At mid-length, a heavy table rests on two screw feet, and this cross member passes their load into the frame. It joins two rails of 50.8 mm square tube, 898.4 mm apart face to face, flush with them above and below. Taking its middle as datum, the feet stand 425 mm to either side. Each screws into a round steel boss, 35 mm in diameter, that reaches 36 mm up into the member and has a collar 40 mm across and 2 mm thick below it. Each foot pushes up with as much as 3 kN, and a post on the middle bears down with 0.9 kN. One per table is needed, 20 a year, for indoor use.

A hollow member is wanted, because the bosses have to stand inside it. Square S235 tube of 50.8 x 3 mm, sawn to 898.4 mm, lies flush with the rails and has 44.8 mm of height inside for a 36 mm boss.

Only the lower wall is drilled, with two holes of 35.5 mm, 850 mm apart. The 0.5 mm of clearance lets the boss slip in from below, and its collar covers the edge and takes the weld. The upper wall stays whole. The feet are 24 mm from the rails, so their push gives only 3,000 N x 24 mm = 72 N m there. The post governs: 900 N x 850 mm / 4 = 191 N m, or 23 MPa at mid-length, where the section is undrilled.

The model, in build123d:

```python
"""Foot bearer."""

from build123d import *

UNDER = (Align.CENTER, Align.CENTER, Align.MAX)
TUBE, TUBE_WALL, TUBE_R = 50.8, 3, 5
FRAME_W = 1000
CROSS_L = FRAME_W - 2 * TUBE
FOOT_Y = 425
BOSS_HOLE = 35.5


def square_tube(length):
    with BuildPart() as tube:
        with BuildSketch(Plane.YZ):
            RectangleRounded(TUBE, TUBE, TUBE_R)
            RectangleRounded(TUBE - 2 * TUBE_WALL, TUBE - 2 * TUBE_WALL, TUBE_R - TUBE_WALL, mode=Mode.SUBTRACT)
        extrude(amount=length / 2, both=True)
    return tube.part


with BuildPart() as bearer:
    add(square_tube(CROSS_L))
    with GridLocations(2 * FOOT_Y, 0, 2, 1):
        Cylinder(BOSS_HOLE / 2, TUBE, align=UNDER, mode=Mode.SUBTRACT)

result = bearer.part
```
